This lever is the upper jaw and lower handle of wire stripper pliers. Seen from the front; datum at the pivot on the joint face, x towards the handle end, y up, shut, mm.
- Clamped on a 5.98 bolt neck between a 7.96 shoulder and a 12.2 nut.
- The front lever lies on the joint face; noses and handles share one plane. Its stripping edges for 0.8, 1.0, 1.3, 1.6, 2.0 and 2.6 wire are at x = −55.5, −52.4, −48.5, −43.9, −39, −33; its cutter has radius 10 about (−19.2, 10.3); its stop face is y = 2.4, x = 63 to 66. Its crimping punches reach y = −1.4, −1.8 and −2.1 at x = 43 to 45, 50 to 53 and 59 to 62.
- Open 26°, its screws M5 to M3 arrive at radius 11.5: 105, 53.5, 2, −49.5, −101°.
- Its 4 mm roller, 1.8 proud, travels at radius 18 from 38 to 64°, and must stop there.
- 1.8 spring wire: one end 2 deep in the back at (9, 4); the other passes through at radius 7.62, 144 to 171°.
- Latch rivet, 4 mm, at (22.1, −17.1); the latch's 2.1 peg reaches 1.5 into the joint face and swings round the rivet at radius 5.1, from 63 to 101°.
- Also twists wire ends and opens sheath.
- A PP grip is moulded onto the handle, x = 50 to 155 along the outer edge; along the inner edge it begins at 66, behind the crimper.
- 400 N at x = 120; 100,000 yearly.

Edges that must stay sharp in damp call for hardened stainless 420. I blank it from 3 mm strip, joggle it by 1.4 mm at nose and handle, and grind the joint face to 2.9 mm.

The stripping grooves lean 35° and end at that face as half-round edges, so flat grinding sharpens them.

Screws pass through plain holes 0.3 mm over size, because only one plate needs the thread. The roller runs in a groove 4.3 mm wide and 1.9 mm deep. Its end is the opening stop, and a lug on the outline gives it room. The moving spring end gets a 2.5 mm through slot, the fixed one a blind hole 2.2 mm deep. A second short slot, round the rivet hole, takes the latch's peg and ends its swing.

For twisting, a 12 mm window keeps a cross web 1.6 mm wide, which makes four openings. A hollow bevel of 68 mm radius along the jaw's back is the sheath blade.

CAD program (FreeCAD, mm):

```python
"""Rear half, drawn turned over about x: joint face down at z = 0, jaw on -y, handle on +y. The brief's y is -y here."""

import FreeCAD as App
import Part
from FreeCAD import Vector
from math import acos, atan2, cos, degrees, hypot, radians, sin, tan

STRIP = 3.0
GRIND = 0.1  # taken off the joint face
PLATE = STRIP - GRIND
TIP = -75
JOGGLES, JOGGLE_LENGTH = (-62.2, 31), 3.2  # they bring nose, crimper and tang into the middle plane
GROUND = (-59.5, 29.3)  # ends of the ground joint face
ARM_EDGE, BOSS_R, CORNER_R = 23, 17, 0.6
TOOTH_X, TOOTH_PITCH, TOOTH_DEPTH, TOOTH_LAND, TEETH = -74, 1.1, 0.55, 0.4, 9
SHUT_Y, NOSE_GAP = 2.4, 0.03  # shutting ends on the crimper's last tooth, so a squeeze doesn't bow the jaws; the nose stays just apart
OVAL_X, OVAL = -61.3, (3.4, 1.0)
LAP = 0.2  # each stripping edge passes the centre line by this
BEVEL, EDGE_BEVEL = 52, 60  # to the plate: of the cutter and the sheath blade, and of the stripping edge
WIRES = {0.8: -55.5, 1.0: -52.4, 1.3: -48.5, 1.6: -43.9, 2.0: -39, 2.6: -33}  # conductor: x
WIRE_PLAY, NOTCH_LEAN, NOTCH_FLARE, FLANK = 0.1, 35, 35, 1.2  # a shut notch is the conductor's size and this play
CUTTER_AT, CUTTER_R, CUTTER_ARC = (-19.2, 10.3), 10, (225, 335)  # the front half has the same edge
SHEATH_AT, SHEATH_R, SHEATH_ARC = (-33.5, -80.4), 68, (69.5, 100)
SCREWS = {5: 0.8, 4.5: 0.75, 4: 0.7, 3.5: 0.6, 3: 0.5}  # ISO 261 coarse threads: pitch
SHEAR_R, SHEAR_FIRST, SHEAR_STEP = 11.5, 79, -51.5
SHEAR_PLAY = 0.3  # plain holes of the rear half
WINDOW_AT, WINDOW_D, WEB, WEB_ROUND = (42.5, 12.8), 12, 1.6, 0.5
TANG_END = 151.5
CRIMPER_END = 66.4  # alike on both halves, so that the mould shuts off on either
TANG_HOLES, TANG_HOLE_D = [(x, 16.4) for x in (98, 113, 128)], 5  # the grip is moulded through them
EDGE = [(-59.3, LAP, 0), (-30.7, LAP, 0), (-28, 2.1, 0), (-22, 2.1, 0)]
BACK = [(-9.6, 6.2, 0), (-6.8, 15.4, 12), (3, 19.7, 20), (20, 22.4, 80), (31, ARM_EDGE, 60)]
TANG = [(49, ARM_EDGE, 0), (TANG_END, 22.5, 1.5), (TANG_END, 10.5, 10), (67, 9.7, 3), (CRIMPER_END, 6.5, 0)]
THROAT = [(33.3, 0.9, 0.6), (32.4, 3.2, 1), (29, 3.2, 0.8), (28.3, 0.9, 1), (10, 0.9, 0)]
NOSE = [(-64, -6.6, 60), (TIP, -2.9, 0.8), (TIP, -NOSE_GAP, 0.2), (OVAL_X, -NOSE_GAP, 0)]
NESTS = [(CRIMPER_END, -SHUT_Y, 0.7), (63.2, -SHUT_Y, 1.1), (62.7, 3.8, 0.8), (58.6, 3.8, 1.2), (58, -2.3, 1.6), (54.6, -2.3, 1.6),
         (53.8, 3.2, 0.8), (50.1, 3.2, 1), (49.6, -2.8, 1.6), (46, -2.8, 1.6), (45.3, 2.2, 0.6), (42.4, 2.2, 0.8),
         (41.9, -3, 3), (36.8, -3.1, 0.5), (36.6, 0.9, 0.6)]
LUG = [(16, -3, 0), (22, -8, 4), (19, -15, 10), (11, -20.4, 6), (1, -17.6, 3)]  # it holds the stop groove
HORN = [*LUG, (-2.2, -19.8, 2), (-10, -16, 0), (-42, -13.4, 0), (-47, -10, 20)]
THREAD_D = 6
COIL_R, COIL_START, LEG, HOOK_R = 7.3, -18, 4.4, 2.2
HOOK_HOLE_D, BLIND_DEPTH = 1.9, 2.2
SLOT_W, HOOK_SLOT = 2.5, (143, 177)  # the slot's ends in degrees, as seen from the front
ROLLER_D = 4
STOP_R = 18
STOP_ANGLE = 38
GROOVE_W, GROOVE_DEPTH, GROOVE_SPARE = 4.3, 1.9, 1.5  # spare: degrees beyond shut
LATCH_AT = (22.1, -17.1)
TAIL_D = 4
RIVET_PLAY = 0.1
PEG_R = 5.1
PEG_ANGLE = 63
PEG_D = 2.1
OPENING, LATCH_SWING = 26, 38


def outline(corners):
    """Closed outline through corners of x, y and radius; the first corner is sharp."""
    edges = []
    at = first = Vector(*corners[0][:2])
    for before, (x, y, r), after in zip(corners, corners[1:], [*corners[2:], corners[0]]):
        corner = Vector(x, y)
        if not r:
            edges.append(Part.makeLine(at, corner))
            at = corner
            continue
        back = (Vector(*before[:2]) - corner).normalize()
        on = (Vector(*after[:2]) - corner).normalize()
        half_angle = back.getAngle(on) / 2
        start = corner + back * (r / tan(half_angle))
        middle = corner + (back + on).normalize() * (r / sin(half_angle) - r)
        end = corner + on * (r / tan(half_angle))
        edges += [Part.makeLine(at, start), Part.Arc(start, middle, end).toShape()]
        at = end
    edges.append(Part.makeLine(at, first))
    return Part.Face(Part.Wire(edges)).translated(Vector(0, 0, -2 * STRIP))


def shear_holes():
    """Thread and place of each screw shear. The rear half lies turned over, and its holes line up when the tool is open."""
    angles = [SHEAR_FIRST + k * SHEAR_STEP for k in range(len(SCREWS))]
    return {d: polar(SHEAR_R, -(a + OPENING)) for d, a in zip(SCREWS, angles)}


def polar(radius, angle):
    return radius * cos(radians(angle)), radius * sin(radians(angle))


def rear_slots():
    """Centre, radius, ends in degrees, width and depth, as seen from the front. The roller and the latch's peg stop at the ends."""
    short = lambda width, pin, radius: degrees((width - pin) / 2 / radius)
    roller, peg, through = short(GROOVE_W, ROLLER_D, STOP_R), short(SLOT_W, PEG_D, PEG_R), STRIP + 0.3
    return {"stop groove": ((0, 0), STOP_R, (STOP_ANGLE - GROOVE_SPARE, STOP_ANGLE + OPENING - roller), GROOVE_W, GROOVE_DEPTH),
            "spring slot": ((0, 0), hypot(COIL_R, HOOK_R), HOOK_SLOT, SLOT_W, through),
            "latch slot": (LATCH_AT, PEG_R, (PEG_ANGLE + peg, PEG_ANGLE + LATCH_SWING - peg), SLOT_W, through)}


def arc_slot(centre, radius, ends, width, depth):
    start, end = ends
    middle = (start + end) / 2
    inner, outer = radius - width / 2, radius + width / 2
    origin = Vector(*centre, -depth)
    point = lambda r, angle: origin + Vector(*polar(r, angle))
    end_cap = point(radius, end) + Vector(*polar(width / 2, end + 90))
    start_cap = point(radius, start) + Vector(*polar(width / 2, start - 90))
    wire = Part.Wire([
        Part.Arc(point(inner, start), point(inner, middle), point(inner, end)).toShape(),
        Part.Arc(point(inner, end), end_cap, point(outer, end)).toShape(),
        Part.Arc(point(outer, end), point(outer, middle), point(outer, start)).toShape(),
        Part.Arc(point(outer, start), start_cap, point(inner, start)).toShape(),
    ])
    slot = Part.Face(wire).extrude(Vector(0, 0, 2 * depth))
    slot.rotate(Vector(0, 0, 0), Vector(1, 0, 0), 180)
    return slot


def joggled_strip(width=70):
    rise = STRIP / 2 - GRIND
    radius = (JOGGLE_LENGTH**2 + rise**2) / (4 * rise)
    angle = acos(1 - rise / (2 * radius))
    run = JOGGLE_LENGTH / 2
    first, last = JOGGLES

    def side(t):
        """Edges of the strip's face that lies t above its middle."""
        lean, lift = t * sin(angle), t * cos(angle)
        low_x, low_z = (radius - t) * sin(angle / 2), radius - (radius - t) * cos(angle / 2)
        high_x, high_z = (radius + t) * sin(angle / 2), rise - radius + (radius + t) * cos(angle / 2)
        p = [Vector(x, -width / 2, z) for x, z in [
            (TIP - 10, t),
            (first - run, t),
            (first - run + low_x, low_z),
            (first - lean, rise / 2 + lift),
            (first + run - high_x, high_z),
            (first + run, rise + t),
            (last - run, rise + t),
            (last - run + high_x, high_z),
            (last + lean, rise / 2 + lift),
            (last + run - low_x, low_z),
            (last + run, t),
            (TANG_END + 10, t),
        ]]
        return [
            Part.makeLine(p[0], p[1]),
            Part.Arc(*p[1:4]).toShape(),
            Part.Arc(*p[3:6]).toShape(),
            Part.makeLine(p[5], p[6]),
            Part.Arc(*p[6:9]).toShape(),
            Part.Arc(*p[8:11]).toShape(),
            Part.makeLine(p[10], p[11]),
        ]

    def end(x):
        return Part.makeLine(Vector(x, -width / 2, -STRIP / 2), Vector(x, -width / 2, STRIP / 2))

    edges = [*side(-STRIP / 2), end(TANG_END + 10), *reversed(side(STRIP / 2)), end(TIP - 10)]
    return Part.Face(Part.Wire(edges)).extrude(Vector(0, width, 0))


def rear_blank():
    height = 2 * 2 * STRIP
    up = Vector(0, 0, height)
    boss = Part.makeCylinder(BOSS_R, height, Vector(0, 0, -height / 2), Vector(0, 0, 1), 180)
    boss.rotate(Vector(0, 0, 0), Vector(0, 0, 1), -90)
    blank = outline([*EDGE, *BACK, *TANG, *NESTS, *THROAT, *HORN, *NOSE]).extrude(up)
    blank = blank.fuse(boss).removeSplitter()
    for corner, r in ((Vector(BOSS_R, 0, 0), CORNER_R), (Vector(*LUG[0][:2], 0), 3 * CORNER_R)):
        nearest = min(blank.Edges, key=lambda edge: edge.CenterOfMass.distanceToPoint(corner))
        blank = blank.makeFillet(r, [nearest])

    rounds = [(at, TANG_HOLE_D / 2) for at in TANG_HOLES] + [(CUTTER_AT, CUTTER_R), (SHEATH_AT, SHEATH_R)]
    for at, r in rounds:
        blank = blank.cut(Part.makeCylinder(r, height, Vector(*at, -height / 2)))
    oval = Part.Ellipse(Vector(OVAL_X, 0, -height / 2), *OVAL).toShape()
    blank = blank.cut(Part.Face(Part.Wire([oval])).extrude(up))

    for k in range(TEETH):
        x = TOOTH_X + k * TOOTH_PITCH
        points = [(x, -TOOTH_DEPTH), (x + TOOTH_PITCH - TOOTH_LAND, TOOTH_DEPTH), (x + TOOTH_LAND - TOOTH_PITCH, TOOTH_DEPTH),
                  (x, -TOOTH_DEPTH)]
        tooth = Part.Face(Part.makePolygon([Vector(*point, -height / 2) for point in points])).extrude(up)
        blank = blank.cut(tooth)
    return blank


def winding_window():
    x, y = WINDOW_AT
    window = Part.makeCylinder(WINDOW_D / 2, 2 * STRIP, Vector(x, y, -STRIP))
    window = window.cut(Part.makeBox(2 * WINDOW_D, WEB, 4 * STRIP, Vector(x - WINDOW_D, y - WEB / 2, -2 * STRIP)))
    window = window.cut(Part.makeBox(WEB, 2 * WINDOW_D, 4 * STRIP, Vector(x - WEB / 2, y - WINDOW_D, -2 * STRIP)))
    return window.makeFillet(WEB_ROUND, [edge for edge in window.Edges if edge.BoundBox.ZLength > STRIP])


def hollow_bevel(centre, radius, arc, edge_z, back_z):
    """What the wheel takes off along a hollow edge."""
    points = [(radius - 1, edge_z), (radius, edge_z), (radius + PLATE / tan(radians(BEVEL)), back_z), (radius - 1, back_z),
              (radius - 1, edge_z)]
    profile = Part.Face(Part.makePolygon([Vector(x, 0, z) for x, z in points]))
    bevel = profile.revolve(Vector(0, 0, 0), Vector(0, 0, 1), arc[1] - arc[0])
    bevel.rotate(Vector(0, 0, 0), Vector(0, 0, 1), arc[0])
    bevel.translate(Vector(*centre, 0))
    return bevel


def edge_bevel():
    """What the wheel takes off along the stripping edge."""
    (left, _, _), (x1, y1, _), (x2, y2, _), (x3, y3, _) = EDGE
    slope = atan2(y2 - y1, x2 - x1)
    sections = []
    for z in (0, PLATE):
        run = z / tan(radians(EDGE_BEVEL))
        shift = run * tan(slope / 2)
        points = [(x1 + shift, y1 - run), (x2 + shift, y2 - run), (x3 + run, y3 - run),
                  (x3 + run, 6 + run), (left, 6 + run), (left, LAP - run)]
        sections.append(Part.makePolygon([Vector(x, y, z) for x, y in [*points, points[0]]]))
    return Part.makeLoft(sections, True, True)


def notch(wire, x):
    """A slanted groove that ends in a stripping notch at the joint face: half a circle, and flanks that lead the wire in."""
    r = (wire + WIRE_PLAY) / 2
    mouth = r + FLANK * tan(radians(NOTCH_FLARE))
    way = Vector(0, -sin(radians(NOTCH_LEAN)), cos(radians(NOTCH_LEAN))) * (2 * STRIP)
    origin = Vector(x, 0, 0) - way
    left, bottom, right = origin + Vector(-r, 0, 0), origin + Vector(0, -r, 0), origin + Vector(r, 0, 0)
    flanks = Part.makePolygon([right, origin + Vector(mouth, FLANK, 0), origin + Vector(-mouth, FLANK, 0), left])
    profile = Part.Wire([Part.Arc(left, bottom, right).toShape(), *flanks.Edges])
    return Part.Face(profile).extrude(way * 2)


# joggles, ground face and bevels
part = rear_blank().common(joggled_strip())
part = part.cut(Part.makeBox(GROUND[1] - GROUND[0], 60, 1, Vector(GROUND[0], -30, -1)))
part = part.cut(edge_bevel())
part = part.cut(hollow_bevel(CUTTER_AT, CUTTER_R, CUTTER_ARC, 0, PLATE))
for wire, x in WIRES.items():
    part = part.cut(notch(wire, x))
part = part.cut(hollow_bevel(SHEATH_AT, SHEATH_R, SHEATH_ARC, PLATE, 0))

# pivot, screw shears, latch rivet and winding window
holes = [((0, 0), THREAD_D)]
for thread, at in shear_holes().items():
    holes.append((at, thread + SHEAR_PLAY))
holes.append(((LATCH_AT[0], -LATCH_AT[1]), TAIL_D + RIVET_PLAY))
for at, d in holes:
    part = part.cut(Part.makeCylinder(d / 2, 2 * STRIP, Vector(*at, -STRIP)))
part = part.cut(winding_window())

for slot in rear_slots().values():
    part = part.cut(arc_slot(*slot))

# blind hole for the spring's end
coil_x, coil_y = polar(COIL_R, COIL_START)
leg_x, leg_y = polar(LEG + HOOK_R, COIL_START + 90)
hook_hole = Part.makeCylinder(HOOK_HOLE_D / 2, BLIND_DEPTH, Vector(coil_x + leg_x, -(coil_y + leg_y), PLATE - BLIND_DEPTH))
result = part.cut(hook_hole).removeSplitter()
Part.show(result)
```
